- Holds the end of a tilt cylinder's air line on the outside of a furnace wall, and joins the line to its breather.
- Datum: the common axis of both fittings, which is level and runs along the wall.
- From one side comes an elbow with a G1/4 stud 10 long. From the other comes a breather with a G1/4 stud 8 long and a body 28 across.
- The wall is of steel. It is 24.7 from the axis, measured level, and leans 30° from upright, with its upper part nearer the axis.
- Load: the fittings, about 0.2 kg, and the end of a 15 mm steel pipe. The wall tilts by 30° with the furnace.
- Air passes at no pressure. The place is dusty and warm.
- One per furnace, 20 a year.

The two fittings face each other on one axis, so a single tapped hole through a small block joins them, and the block itself is the bracket. I saw it from S235 flat bar, which welds to the wall.

- **One face sawn at 30°:** the block is 52 deep at the bottom and 32 at the top. It lies flat on the leaning wall, and the hole still comes out level.
- **Stand-off:** the axis is 21 mm square from the wall (24.7 x cos 30°), so the breather's 14 mm radius turns in with 7 mm to spare.
- **25 long:** the studs take 10 and 8 mm, and 7 mm stays between them, so they cannot meet before they seat.
- **35 high:** 11 mm of steel is left above and below the G1/4 thread.

The part in build123d (millimetres):

```python
"""Vent block."""

import math
from build123d import *

def tan(degrees):
    return math.tan(math.radians(degrees))


SIDES = (-1, 1)
G1_4 = 13.16
SHELL_L = 2900
SHELL_Z = 520
KNEE_Z = 300
SLOPE = 30
TRUNNION_Z = 630
VENT_BLOCK_L = 25
VENT_BLOCK_W = 35
VENT_END = Vector(-45, 2815, TRUNNION_Z - SHELL_Z)


def holes(places, d):
    with Locations(*places):
        Circle(d / 2, mode=Mode.SUBTRACT)


def slope_y(z):
    return SHELL_L - (KNEE_Z - z) * tan(SLOPE)


with BuildPart() as part:
    with BuildSketch(Plane.YZ):
        half = VENT_BLOCK_W / 2
        low, high = (slope_y(VENT_END.Z + s * half) - VENT_END.Y for s in SIDES)
        Polygon((low, -half), (half, -half), (half, half), (high, half), align=None)
        holes([(0, 0)], G1_4)
    extrude(amount=VENT_BLOCK_L)

result = part.part
```
